Three AA cells lie crosswise in the back of a children's toy, and this door must keep them in until a parent opens it with a screwdriver. From the middle of the opening's lower edge, on the back's surface: the opening is 64.5 mm wide and 72.5 mm high with 3.25 mm corners and a ledge 2.4 mm deep; the cells, 14.5 mm thick, have their axes 9.9 mm deep at heights of 16.35, 32.25 and 48.15 mm, in a well 56.6 mm wide from 9 to 55.5 mm up, above which a pocket 51 mm wide and 4.6 mm deep runs on to 62 mm; an M3 thread lies 8.6 mm deep at 65.25 mm up, under a round seat 10 mm across and 4.6 mm deep; at the edge, two spaces 12.8 mm wide at x = ±17 lie behind the 2.4 mm wall, 5 mm deep, and run from 5.5 mm below the edge to 6.5 mm above it, where they open through the ledge. The door must bear 70 N either way and stay shut when the toy, 50,000 a year, falls 850 mm on its back.

One screw is quick for a parent, so the lower edge is held by two hooks behind the wall. Each is 12 mm wide and 2 mm thick and reaches 4.5 mm down. The door tilts in and its screw pulls it flat.

The fall decides the rest, as it loads the door harder than 70 N. Three cells of about 70 g together bring 0.07 x 9.81 x 0.85 = 0.6 J against a plate held only at top and bottom. Five cross ribs, 50 mm long, spread the blow over the width. Two go 4 mm deep between the cells, two go 3 mm deep beside them, and one of 2 mm lies near the screw. I estimate that the door still bows 5.7 mm at about 40 MPa, near the yield of ABS, and that this draws in 1.2 mm of the hooks' 3.4 mm of flat grip. It should stay shut, but a drop test must show it.

The plate is 64 x 72 x 2.4 mm, flush with the back, with 0.25 mm of play all round. A boss of 9.4 mm sinks the screw's head. It is moulded in ABS.

The model, in CadQuery:

```python
"""Battery door. Ribs spread the cells' blow over its width: a drop of 850 on the back bows it 5.7, at 40 MPa.

y points out of the back and z up. The middle of the opening's lower edge, on the back's surface, is at (0, 26.5, 45.25).
"""

import math
import cadquery as cq

WALL = 2.4  # of the door and of the toy's back
TRIM_WALL = 2  # of the boss, under the screw's head
DRAFT, POST_DRAFT = 0.6, 1  # of ribs and pockets, and of round bosses
BACK_Y = 26.5
CELL_PITCH = 15.9
CELL_Z = 77.5
WELL_W = 3 * CELL_PITCH - 1.2
DOOR_W = 64
DOOR_H = 72
DOOR_R = 3
DOOR_Y, DOOR_Z, DOOR_SCREW_Z = BACK_Y - WALL, 81.5, 110.5
DOOR_EDGE = DOOR_Z - DOOR_H / 2
DOOR_BOSS_D = 9.4
DOOR_SEAT_Y = 21.9
HOOK_X, HOOK, HOOK_PLAY = 17, (12, 4.5, 2), 0.2  # width, reach, thickness: 3.4 of flat grip, of which a drop on the back draws in 1.2
DOOR_RIB_L, DOOR_RIB_T = 50, 1.2
DOOR_RIBS = [*((CELL_Z + k * CELL_PITCH, 4) for k in (-0.5, 0.5)), *((CELL_Z + k * (WELL_W / 2 - 1.1), 3) for k in (-1, 1)), (DOOR_SCREW_Z - 4.3, 2)]  # z and height: between the cells, beside them, and at the screw


def tan(degrees):
    return math.tan(math.radians(degrees))


def facing(y, z):
    """A workplane that looks to the rear, with its own y upward."""
    return cq.Workplane(cq.Plane(origin=(0, y, z), xDir=(-1, 0, 0), normal=(0, 1, 0)))


def cone(y, z, d, length, draft=POST_DRAFT):
    """A round post or hole that starts at y with diameter d and widens by the draft."""
    return cq.Solid.makeCone(d / 2, d / 2 + length * tan(draft), length, cq.Vector(0, y, z), cq.Vector(0, 1, 0))


def block(y, z, w, h, length, draft=DRAFT):
    """A rib that starts at y, w by h, and widens by the draft."""
    more = length * tan(draft)
    return facing(y, z).rect(w, h).workplane(offset=length).rect(w + 2 * more, h + 2 * more).loft(ruled=True)


w, reach, t = HOOK
edge, under = DOOR_EDGE, BACK_Y - WALL - HOOK_PLAY

door = (
    facing(DOOR_Y, DOOR_Z)
    .rect(DOOR_W, DOOR_H)
    .extrude(WALL)
    .edges("|Y")
    .fillet(DOOR_R)
    .faces(">Y")
    .edges()
    .chamfer(0.3)
)
door = door.union(cone(DOOR_SEAT_Y, DOOR_SCREW_Z, DOOR_BOSS_D, DOOR_Y - DOOR_SEAT_Y))
for z, high in DOOR_RIBS:
    door = door.union(block(DOOR_Y - high, z, DOOR_RIB_L, DOOR_RIB_T, high))
door = door.cut(cone(DOOR_SEAT_Y + TRIM_WALL, DOOR_SCREW_Z, 6.2, 3))
door = door.cut(facing(DOOR_SEAT_Y, DOOR_SCREW_Z).circle(3.3 / 2).extrude(3))
for x in (HOOK_X, -HOOK_X):
    hook = (
        cq.Workplane("YZ", origin=(x - w / 2, 0, 0))
        .polyline([
            (DOOR_Y, edge),
            (under, edge),
            (under, edge - reach + 0.8),
            (under - 0.5, edge - reach),
            (under - t, edge - reach),
            (under - t, edge + 1.8),
            (DOOR_Y, edge + 3),
        ])
        .close()
        .extrude(w)
    )
    door = door.union(hook)

result = door
```
